This fixed part carries the two bearings on which a robot's forearm turns, and it stands over the reducer that drives it. Measure from the front of the reducer's flange, 115 mm across, with a 90 mm body, 9 mm high, to centre on and twelve M4 screws on 102 mm. The reducer's output carries a turning foot 68 mm across; its screw heads reach 64 mm across and 20 mm high, and a shaft with a 49 mm head continues forward and must pass through. Two taper roller bearings of 60 mm bore, with spacer rings, sit between 25 and 65 mm, clamped by a 5 mm nut M60 x 1. A lip seal of 112 to 116 mm stands at 10 mm. A braked stop tilts the joint by 410 N m. Yearly need: 150.

The bearings are narrower than the reducer they stand over, so the part becomes a bell: a wide flange, a conical roof over the turning foot, and a journal.

The flange centres on the 90 mm body and shares the reducer's twelve screws. At 410 N m each sees 4 x 410 / (12 x 0.102) = 1.3 kN before prying. Their heads lie in a 5 mm deep groove, so the rim stays whole at 10 mm for the seal. The roof's inside is 21 mm up, 1 mm above the screw heads.

The journal is 59.98 mm, a sliding fit, as its bearing rings stand still under the load. Its bore is 52 mm at the root and 54 mm beyond, which passes the 49 mm head. Nominal bending at the root is 410,000 / 9,240 = 44 MPa, and at most 56 where the bore widens 8 mm further on. The R0.8 fillet and the bell's flexing raise that several times, so I use tempered 42CrMo4. It is turned and threaded from hollow bar; the groove is milled.

The part in FreeCAD (millimetres):

```python
"""Spindle. z points forward from the underside of the reducer's flange, so the flange's front, from which the brief measures, is z = 9."""

import math
import FreeCAD as App
import Part
from FreeCAD import Vector

LEAD = 0.5  # lead-in chamfer
SLIP = 0.04  # play of a pilot
CLEAR = {4: 4.5}

# the reducer
od, flange, pcd, screws, m = 115, 9, 102, 12, 4
body, out_z, out_m = 90, 21, 4

spindle_height = 10
face = out_z - 3
seal_z = flange + spindle_height
clamped = flange + spindle_height / 2  # under the flange screws' heads
half_step = 180 / screws

TAPER_BORE, TAPER_WIDTH = 60, 17  # ISO 355
CONE_FIT = 0.02
SETTING_RING_T = 3
SPINDLE_SHOULDER = 34
SPINDLE_BORE = 54
SPINDLE_WALL = 2
SPINDLE_FILLET = 0.8
SPINDLE_NUT_T = 5
DRIVE_FOOT = 4
SPINDLE_END = SPINDLE_SHOULDER + 2 * (SETTING_RING_T + TAPER_WIDTH) + SPINDLE_NUT_T


def spindle_profile():
    """A bell over the reducer, centred on its case. The joint's seal stands on its rim."""
    pilot, journal, bore = (body + SLIP) / 2, (TAPER_BORE - CONE_FIT) / 2, SPINDLE_BORE / 2
    roof, neck = out_z + DRIVE_FOOT + out_m + 1, body / 2 + SPINDLE_WALL
    slope, root = roof - face, SPINDLE_SHOULDER + 7
    groove = od / 2 - SPINDLE_WALL  # outside of the groove in which the flange screws' heads lie
    return [(pilot + LEAD, flange), (od / 2, flange), (od / 2, seal_z),
            (groove, seal_z), (groove, clamped), (neck, clamped), (neck, seal_z), (neck, face + SPINDLE_WALL),
            (neck - slope, roof + SPINDLE_WALL), (neck - slope, SPINDLE_SHOULDER), (journal, SPINDLE_SHOULDER), (journal, SPINDLE_END - 0.7),
            (journal - 0.7, SPINDLE_END), (bore + LEAD, SPINDLE_END), (bore, SPINDLE_END - LEAD), (bore, root + 1), (bore - 1, root),
            (bore - 1, roof), (pilot - slope, roof), (pilot, face), (pilot, flange + LEAD)]


def spindle_holes():
    holes = []
    for k in range(screws):
        a = math.radians(half_step + 360 * k / screws)
        place = Vector(pcd / 2 * math.cos(a), pcd / 2 * math.sin(a), flange - 0.5)
        holes.append(Part.makeCylinder(CLEAR[m] / 2, clamped - flange + 1, place))
    return holes


points = [Vector(r, 0, z) for r, z in spindle_profile()]
profile = Part.Face(Part.makePolygon(points + points[:1]))
spindle = profile.revolve(Vector(0, 0, 0), Vector(0, 0, 1), 360)

shoulder = [e for e in spindle.Edges
            if isinstance(e.Curve, Part.Circle)
            and abs(e.Curve.Center.z - SPINDLE_SHOULDER) < 1e-4
            and abs(e.Curve.Radius - (TAPER_BORE - CONE_FIT) / 2) < 1e-4]
spindle = spindle.makeFillet(SPINDLE_FILLET, shoulder)
spindle = spindle.cut(spindle_holes())

result = spindle
Part.show(result)
```
